An air-sampling duct in a robot's head is open at the back and needs a lid. We make 20 a year.

Datum: the middle of the duct, on the plane where the lid meets its foam gasket; Y points up. The duct is 148 × 32 mm outside, with 4 mm walls. The gasket lies on these walls, 3 mm thick, and must be squeezed to 2; stops at the screws set that gap. Screws of 2.9 mm pass the lid at (±79, 0) and (32, 0). Assume that the squeezed foam pushes back with 50 N in all, spread along the length. A leak would let the head's warm air in and spoil the readings.

A neck, 60 mm thick, passes behind. The free depth behind the datum plane is 16 mm at Y = −8.5, but only 11 mm at Y = 7.5. Warm, humid air.

Stiffness decides this lid. Between the screws at −79 and 32 it spans 111 mm. A flat 3 mm nylon plate, taken as a simple beam, would bow about 5 mm there under the foam's push, and the gasket is squeezed by only 1 mm.

So two ribs run along the back, each 3 mm wide. With them the section's second moment rises from 72 to about 1,140 mm⁴, and the bow falls to 0.3 mm. The lower rib is 9 mm high. The upper one is only 5 mm, because the neck comes closer there; both keep about 3 mm or more from it.

The plate covers the duct's 148 × 32 mm, and a 24 mm wide tongue at each end reaches the outer screws. Three 3.2 mm holes pass the screws.

Ribs and plate come out in one piece from nylon powder printing in PA12, with no tool for 20 a year.

CAD program (FreeCAD, mm):

```python
"""Duct cover."""

import FreeCAD as App
import Part
from FreeCAD import Vector

WALL = 3
DUCT = (148, 32, 13)
DUCT_WALL = 4
DUCT_SCREW_X = 79
DUCT_POST_X = 32
DUCT_RIBS = ((6, 5), (-10, 9))  # place and height: the upper one clears the neck


def both(*points):
    return [(i * x, y) for x, y in points for i in (-1, 1)]


def slab(w, h, z0, z1, y=0):
    return Part.makeBox(w, h, abs(z1 - z0), Vector(-w / 2, y - h / 2, min(z0, z1)))


def holes(places, d, z0, z1):
    return [Part.makeCylinder(d / 2, abs(z1 - z0), Vector(x, y, min(z0, z1))) for x, y in places]


def rounded(w, h, r):
    plate = slab(w, h, 0, -WALL)
    corners = [e for e in plate.Edges if e.BoundBox.ZLength > WALL / 2]
    return plate.makeFillet(r, corners)


DUCT_SCREWS = both((DUCT_SCREW_X, 0))

w, h, _ = DUCT
cover = rounded(w, h, 3)
ends = rounded(2 * DUCT_SCREW_X + 10, h - 2 * DUCT_WALL, 3)
ribs = [slab(w + 2 * DUCT_WALL, WALL, -WALL, -WALL - high, y) for y, high in DUCT_RIBS]
cover = cover.multiFuse([ends, *ribs]).removeSplitter()
cover = cover.cut(holes([*DUCT_SCREWS, (DUCT_POST_X, 0)], 3.2, 0, -WALL))

result = cover
Part.show(result)
```
